This housing tilts the tool at the end of a 3.5 m robot arm, so each kilogram counts. Origin where the tilt axis (y) meets the tool axis (z, tool below); mm.
- Tilt reducer: output face at y = 72, spigot Ø120, 16 M8 threads on Ø96, pin Ø6 at x = 34, grease hole Ø6 at x = 3.9, z = 19.6, which needs an outlet.
- Tool reducer: flange back at z = −172, body Ø110 reaching 24 above it, 16 M5 screws on Ø121; its gears need a grease inlet.
- Its motor stands at z = −80: flange 100 square, spigot Ø95 with O-ring, four M6 on Ø115, top at z = 88, gear on its shaft down to z = −146. It comes out upward.
- Cable clip: two M5, 32 apart along x, at y = −76, z = −112.
- Earth lug: M5 at x = 20, y = −56, on the motor's face.
- Zero gauges: a hole Ø4, 6 deep, from +x at y = 66, z = 0, and one at z = −157, 120° round the tool axis from +x toward +y.
- Tilts ±130° under the wrist, whose underside at z = 136 is hollowed to a radius of 78 where the housing's lower end swings in. Below z = −130 stay within 78 of the tool axis.
- Peak torques 1500 N m (tilt), 610 N m (tool).
- IP65. 200 a year.

Low weight and an odd shape point to aluminium A356, sand-cast in a core package and milled from four sides. The two grease ports and the two gauge holes are drilled from four more directions.

The motor stands in a bay that is open at the top and on the side away from the tilt reducer, so it lifts straight out once the housing is tilted by 90°. Upright, the wrist leaves only 48 above the motor, and the gear on its shaft reaches 66 down. The bores for the reducer's body, Ø110, and the motor's spigot, Ø95, are both cut from below and share one axis. The motor's bore has a lead-in for its O-ring.

Between bay and tilt reducer stands a disc 18 thick. Sixteen M8 screws go through it, with their heads sunk 8 on hard washers, because aluminium would creep under bare heads. At about 24 kN each, friction holds 16 × 24 kN × 0.15 × 0.048 m = 2.8 kN m, against a peak of 1.5.

The bay's side walls are about 12 thick at mid height. They sweep up into the disc with a radius of 30, since a sharp corner there would collect the bending stress. Grease leaves the disc through a plugged port.

The model, in FreeCAD:

```python
"""Tilting housing. J5 is the tilt and J6 turns the tool; the viewer looks along +y."""

import math
import FreeCAD as App
import Part
from FreeCAD import Vector

STOCK = 3  # on cast faces that are machined
DRAFT = 2
LEAD = 1  # chamfer at the mouth of a seat; cut edges that are drawn square are broken 0.2 to 0.5, in the tumbler or by hand
PITCH = {3: 0.5, 4: 0.7, 5: 0.8, 6: 1, 8: 1.25, 10: 1.5, 12: 1.75, 16: 2, 20: 2.5, 24: 3}
TAP_DRILL = {3: 2.5, 4: 3.3, 5: 4.2, 6: 5, 8: 6.8, 10: 8.5, 12: 10.2, 16: 14, 20: 17.5, 24: 21}
CLEARANCE = {3: 3.4, 4: 4.5, 5: 5.5, 6: 6.6, 8: 9, 10: 11, 12: 13.5, 16: 17.5, 20: 22}
WASHER = {6: (6.4, 12, 0, 1.6), 8: (8.4, 16, 0, 1.6)}  # ISO 7089, 300 HV, under the J5 reducer's screws, which bear on aluminium
ZERO_PIN = (4, 6)  # a reamed hole on each side of every joint; a gauge with two pins enters both only at zero
PLUG, PLUG_PITCH, PLUG_LENGTH = 10, 1, 8  # taper plugs DIN 906 M10x1; grease goes in at each reducer's crank gears, and out through its carrier


def ring(count, circle, start=0.0):
    """Points evenly spaced on a bolt circle."""
    return [polar(circle / 2, start + 360 * k / count) for k in range(count)]


def polar(radius, degrees):
    return radius * math.cos(math.radians(degrees)), radius * math.sin(math.radians(degrees))


J6_MOTOR = {"pilot": 95, "circle": 115, "screw": 6}
J5_REDUCER = {"carrier": 120, "hollow": 24, "bolts": (16, 96, 8), "dowel": 6, "grease": (20, 12.5 * 360 / 16, 6)}
J6_REDUCER = {"body": 110, "case": (14, 14, 28, 52), "case_bolts": (16, 121, 5)}


def motor_bolts(motor):
    return ring(4, motor["circle"], 45)


def case_bolts(reducer):
    count, circle, _ = reducer["case_bolts"]
    return ring(count, circle, 180 / count)


def carrier_bolts(reducer):
    return ring(*reducer["bolts"][:2])


def dowel_spot(reducer):
    """On the x axis, inside the bolt circle, or outside it where there is no room."""
    _, circle, screw = reducer["bolts"]
    room = (circle - screw) / 2 - reducer["hollow"] / 2
    return [(circle / 2 + (-1 if room > 18 else 1) * (screw + reducer["dowel"]), 0)]


J5_FACE = 72
J5_HEADS = 8
J5_OUTLET = (82, 6)
J6_ZERO = 120
HAND_LUG_SPOT = (20, -56)
J6_MOTOR_Z, J6_FACE, HAND_R, HAND_DISC_R, HAND_BACK = -80, -200, 75, 68, 54
HAND_ROWS = [(-75, -175, 75, -175, -75, 75, 1, 1, 72, 72), (-75, -128, 75, -128, -75, 75, 1, 1, 72, 70), (-72, -85, 72, -85, -64, 75, 1, 1, 46, 40),
             (-69, -30, 69, -30, -30, 74, 1, 1, 17, 16), (-64, 22, 64, 22, 6, 73, 1, 1, 9, 10)]
HAND_BLEND, HAND_SHOULDER = 30, 8  # the radius with which the side walls' tops sweep up into the disc, and that of the shoulders behind them
HAND_CLIP_Z, HAND_CLIP_Y, HAND_FLUTE = -112, -76, (8, -128, -90)  # the flutes beside the clip: radius, from, to
HAND_GROOVE, HAND_TAPER = (-141, 4, 2), (5, 10)  # round its neck: z, radius, depth; at its lower end: inward, high
CLIP_SIZE, CLIP_BOLTS = (24, 46, 30), [(0, -16), (0, 16)]


def frame(origin, x_dir, z_dir):
    x, z = Vector(x_dir), Vector(z_dir)
    return App.Placement(Vector(origin), App.Rotation(x, z.cross(x), z, "ZXY"))


def shifted(plane, x, y, z):
    """Moved along the plane's own axes."""
    return plane * App.Placement(Vector(x, y, z), App.Rotation())


def up(x, y, z):
    return frame((x, y, z), (1, 0, 0), (0, 0, 1))


def down(x, y, z):
    return frame((x, y, z), (1, 0, 0), (0, 0, -1))


def near(x, y, z):
    """Faces the viewer; its own x and y are x and z."""
    return frame((x, y, z), (1, 0, 0), (0, -1, 0))


def far(x, y, z):
    return frame((x, y, z), (1, 0, 0), (0, 1, 0))


def rear(x, y, z):
    """Faces +x; its own x and y are y and z."""
    return frame((x, y, z), (0, 1, 0), (1, 0, 0))


def sideways(radius, degrees, z):
    """On the rim of an upright boss."""
    dx, dy = polar(1, degrees)
    return frame((radius * dx, radius * dy, z), (0, 0, 1), (dx, dy, 0))


def outline(points, blends=False):
    """A closed wire through corners (u, v) or (u, v, radius); with blends the corners are cubic curves, which loft lightly."""
    spots, runs = [Vector(p[0], p[1], 0) for p in points], []
    for k, p in enumerate(points):
        here = spots[k]
        if len(p) < 3 or not p[2]:
            runs.append([here])
            continue
        a, b = (spots[k - 1] - here).normalize(), (spots[(k + 1) % len(spots)] - here).normalize()
        half = math.acos(a.dot(b)) / 2
        leg, handle = p[2] / math.tan(half), p[2] * 4 / 3 * math.tan(math.pi / 4 - half / 2)
        if blends:
            between = [here + a * (leg - handle), here + b * (leg - handle)]
        else:
            between = [here + (a + b).normalize() * (p[2] / math.sin(half) - p[2])]
        runs.append([here + a * leg, *between, here + b * leg])
    edges = []
    for run, after in zip(runs, runs[1:] + runs[:1]):
        if len(run) > 1:
            if blends:
                curve = Part.BezierCurve()
                curve.setPoles(run)
            else:
                curve = Part.Arc(*run)
            edges.append(curve.toShape())
        if (run[-1] - after[0]).Length > 1e-6:
            edges.append(Part.LineSegment(run[-1], after[0]).toShape())
    return Part.Wire(edges)


def shape(points):
    """A face in the xy plane."""
    return Part.Face(outline(points))


def oblong(width, height, radius=0):
    return shape([(sx * width / 2, sy * height / 2, radius) for sx, sy in ((-1, -1), (1, -1), (1, 1), (-1, 1))])


def spin(points, plane=App.Placement()):
    """Revolves a half section (radius, height) about the plane's normal."""
    section = shape(points).rotated(Vector(0, 0, 0), Vector(1, 0, 0), 90)
    return section.revolve(Vector(0, 0, 0), Vector(0, 0, 1), 360).transformed(plane.toMatrix())


def prism(plane, face, height):
    return face.extrude(Vector(0, 0, height)).transformed(plane.toMatrix())


def boss(plane, size, height, edge=0, draft=DRAFT):
    """A drafted boss with a rounded top edge. Its size is a diameter or a (width, height, corner radius)."""
    inward = height * math.tan(math.radians(draft))
    if isinstance(size, tuple):
        width, length, radius = size
        top = oblong(width - 2 * inward, length - 2 * inward, radius - inward).translated(Vector(0, 0, height))
        lump = Part.makeLoft([oblong(*size).OuterWire, top.OuterWire], True, True)
    else:
        lump = Part.makeCone(size / 2, size / 2 - inward, height)
    if edge:
        lump = lump.makeFillet(edge, [e for e in lump.Edges if e.CenterOfMass.z > height - 0.001])
    return lump.transformed(plane.toMatrix())


def eased(rows, count):
    """Rows at even steps, on curves that pass through the given ones and never overshoot them."""
    steps = [(math.dist(a[:2], b[:2]) + math.dist(a[2:4], b[2:4])) / 2 for a, b in zip(rows, rows[1:])]
    rates = [[(v - u) / h for u, v in zip(a, b)] for a, b, h in zip(rows, rows[1:], steps)]
    slopes = [rates[0], *([2 * p * q / (p + q) if p * q > 0 else 0 for p, q in zip(a, b)] for a, b in zip(rates, rates[1:])), rates[-1]]
    out = []
    for i in range(count):
        s, k = i * sum(steps) / (count - 1), 0
        while k < len(steps) - 1 and s > steps[k]:
            s, k = s - steps[k], k + 1
        t, h = s / steps[k], steps[k]
        out.append([(1 + 2 * t) * (1 - t) ** 2 * a + t * (1 - t) ** 2 * h * p + t * t * (3 - 2 * t) * b + t * t * (t - 1) * h * q
                    for a, b, p, q in zip(rows[k], rows[k + 1], slopes[k], slopes[k + 1])])
    return out


def limb(rows, count=16):
    """Lofts a link through its rows."""
    sections = []
    for xa, za, xb, zb, front, back, lean_a, lean_b, r_front, r_back in eased(rows, count):
        corners = [(xa + lean_a, front, r_front), (xb - lean_b, front, r_front), (xb, back, r_back), (xa, back, r_back)]
        sections.append(outline(corners, blends=True).translated(Vector(0, 0, za)))
    return Part.makeLoft(sections, True, False, False, 8)


DRILL_POINT = 0.3  # diameters, 118 degrees


def cutter(plane, points, spots=((0, 0),)):
    """The room that a cut leaves at each of its spots."""
    return [spin(points, shifted(plane, u, v, 0)) for u, v in spots]


def facing(plane, size, above=STOCK + 1):
    """Clears what stands above the plane, within a diameter or a (width, height, corner radius)."""
    if isinstance(size, tuple):
        return [prism(plane, oblong(*size), above)]
    return cutter(plane, [(0, 0), (size / 2, 0), (size / 2, above), (0, above)])


def seat(plane, d, depth, lead=LEAD):
    """A bore that centres something, IT7."""
    r = d / 2
    return cutter(plane, [(0, 0), (r + lead, 0), (r, -lead), (r, -depth), (0, -depth)])


def pocket(plane, d, depth, spots=((0, 0),), above=0):
    return cutter(plane, [(0, above), (d / 2, above), (d / 2, -depth), (0, -depth)], spots)


def drilled(plane, d, depth, spots=((0, 0),), above=0):
    return cutter(plane, [(0, above), (d / 2, above), (d / 2, -depth), (0, -depth - DRILL_POINT * d)], spots)


def stepped(plane, size, depth, d, full, spots, above=0):
    """A hole whose drill, of diameter d, went on to the full depth."""
    r = size / 2
    return cutter(plane, [(0, above), (r, above), (r, -depth), (d / 2, -depth), (d / 2, -full), (0, -full - DRILL_POINT * d)], spots)


def reamed(plane, d, depth, spots=((0, 0),)):
    return stepped(plane, d, depth, d - 0.15, depth + 2, spots)


def tapped(plane, thread, depth, spots=((0, 0),), above=0, pitch=0):
    pitch = pitch or PITCH[thread]
    d = TAP_DRILL[thread] if pitch == PITCH[thread] else thread - pitch
    return stepped(plane, thread, depth, d, depth + 3 * pitch, spots, above)


def zero_mark(plane):
    """Reamed to its floor."""
    d, depth = ZERO_PIN
    return cutter(plane, [(0, 2), (d / 2, 2), (d / 2, -depth), (0, -depth - DRILL_POINT * (d - 0.15))])


def grease_port(plane, way, above=0, d=PLUG - PLUG_PITCH):
    """The thread for a plug, and the way on to the gears."""
    return tapped(plane, PLUG, PLUG_LENGTH + 3, above=above, pitch=PLUG_PITCH) + drilled(plane, d, way, above=above)


def outlet_at(reducer, plane, rim, depth):
    """Where the grease leaves the piece that a carrier is bolted to; the plane is the carrier's face."""
    u, v = polar(1, reducer["grease"][1])
    turn = plane.Rotation
    return frame(plane.multVec(Vector(rim * u, rim * v, -depth)), turn.multVec(Vector(0, 0, 1)), turn.multVec(Vector(u, v, 0)))


def grease_outlet(reducer, plane, rim, depth, above=3):
    """From the hole in the carrier into its seat, and out between two bolts."""
    radius, degrees, d = reducer["grease"]
    return [*drilled(plane, d, depth, [polar(radius, degrees)]),
            *grease_port(outlet_at(reducer, plane, rim, depth), rim - radius, above, d + (d > 6))]


def carrier_seat(reducer, plane, rim, wall):
    """Pilot, bolt holes and dowel hole for a reducer's carrier; the plane is the carrier's face, and looks at it."""
    return [*facing(shifted(plane, 0, 0, rim), reducer["carrier"] + 16),  # rim round the carrier
            *seat(shifted(plane, 0, 0, rim), reducer["carrier"], rim),
            *drilled(plane, CLEARANCE[reducer["bolts"][2]], wall + 4, carrier_bolts(reducer)),
            *reamed(plane, reducer["dowel"], reducer["dowel"] + 1, dowel_spot(reducer))]


def case_seat(reducer, plane, extra=1):
    """Pilot and threads for a reducer's case; the plane is the back of its flange."""
    screw = reducer["case_bolts"][2]
    return [*seat(plane, reducer["body"], reducer["case"][3] - reducer["case"][2] + 1),
            *tapped(plane, screw, 2 * screw + extra, case_bolts(reducer))]


J6_LEDGE = down(0, 0, J6_FACE + J6_REDUCER["case"][2])
HAND_CLIP_AT = frame((0, HAND_CLIP_Y, HAND_CLIP_Z), (0, 0, -1), (0, -1, 0))
J5_SEAT, J6_PLUG = far(0, J5_FACE, 0), sideways(HAND_R - 1, 135, -128)


def hand_skin():
    hand = limb(HAND_ROWS, count=10)
    back, top = HAND_BACK - STOCK, HAND_ROWS[-1][1]
    shoulder = max(hand.Faces, key=lambda f: f.CenterOfMass.z).extrude(Vector(0, 0, HAND_BLEND))
    shoulder = shoulder.makeFillet(HAND_SHOULDER, [e for e in shoulder.Edges if e.CenterOfMass.z > top + HAND_BLEND - 0.001])
    hand = hand.fuse(shoulder).removeSplitter()
    hand = hand.cut(prism(rear(-HAND_R, 0, 0), shape([(back, HAND_R), (back, top, HAND_BLEND), (-HAND_R, top), (-HAND_R, HAND_R)]), 2 * HAND_R))
    hand = hand.fuse(spin([(0, back), (HAND_DISC_R, back, 3), (HAND_DISC_R, J5_FACE + 4 + STOCK), (0, J5_FACE + 4 + STOCK)], far(0, 0, 0)))
    hand = hand.fuse(boss(shifted(HAND_CLIP_AT, 0, 0, -16), (CLIP_SIZE[0] + 2, CLIP_SIZE[1] + 2, 5), 16 + STOCK))
    hand = hand.fuse(boss(shifted(outlet_at(J5_REDUCER, J5_SEAT, *J5_OUTLET), 0, 0, -22), 20, 22, 2)).removeSplitter()
    r, low, high = HAND_FLUTE
    for degrees in (-135, -45):
        hand = hand.cut(spin([(0, low), (r, low, r - 1), (r, high, r - 1), (0, high)], up(*polar(HAND_R + 2, degrees), 0)))
    (z, r, depth), (inward, high), end = HAND_GROOVE, HAND_TAPER, J6_LEDGE.Base.z
    hand = hand.cut(spin([(HAND_R + 4, z - r - 4), (HAND_R - depth - 1.5, z, r), (HAND_R + 4, z + r + 4)]))
    hand = hand.cut(spin([(HAND_R - 1.5 * inward, end - high / 2), (HAND_R + inward, end - high / 2), (HAND_R + inward, end + 2 * high)]))
    return hand.removeSplitter()


def hand_room():
    """The J6 motor's bay, open toward the viewer, and the way down to its reducer."""
    bay = prism(up(0, HAND_BACK - 90, J6_MOTOR_Z + STOCK), oblong(114, 180, 12), 180)
    way = Part.makeCylinder(J6_MOTOR["pilot"] / 2 - STOCK, 140, Vector(0, 0, J6_MOTOR_Z + 10), Vector(0, 0, -1))
    return bay.fuse(way)


HAND_CUTS = [
    # J6 face
    *facing(J6_LEDGE, 2 * HAND_R + 10),
    *case_seat(J6_REDUCER, J6_LEDGE, 4),
    # motor pilot, and lead-in for the motor's O-ring
    *seat(shifted(J6_LEDGE, 0, 0, J6_REDUCER["case"][2] - J6_REDUCER["case"][3] - 1), J6_MOTOR["pilot"], 71, 0),
    *seat(up(0, 0, J6_MOTOR_Z), J6_MOTOR["pilot"], 2 * LEAD),
    # motor face, motor bolts and earth screw
    *facing(up(0, HAND_BACK - 91.5, J6_MOTOR_Z), (110, 180, 25)),
    *tapped(up(0, 0, J6_MOTOR_Z), J6_MOTOR["screw"], 2 * J6_MOTOR["screw"] + 1, motor_bolts(J6_MOTOR)),
    *tapped(up(0, 0, J6_MOTOR_Z), 5, 10, [HAND_LUG_SPOT]),
    *carrier_seat(J5_REDUCER, J5_SEAT, 4, J5_FACE - HAND_BACK),
    *grease_outlet(J5_REDUCER, J5_SEAT, *J5_OUTLET, 1),
    # room for the bolt heads
    *pocket(near(0, HAND_BACK, 0), WASHER[8][1] + 1, J5_HEADS, carrier_bolts(J5_REDUCER), above=11),
    # clip pad and clip screws
    *facing(HAND_CLIP_AT, (CLIP_SIZE[0] + 6, CLIP_SIZE[1] + 6, 6)),
    *tapped(HAND_CLIP_AT, 5, 12, CLIP_BOLTS),
    *grease_port(J6_PLUG, 32, 8),
    *zero_mark(rear(HAND_DISC_R, J5_FACE - 6, 0)),
    *zero_mark(sideways(HAND_R - 1, J6_ZERO, J6_LEDGE.Base.z + 15)),
]

piece = hand_skin().cut(hand_room())
piece = piece.cut(HAND_CUTS)

result = piece.removeSplitter()
Part.show(result)
```
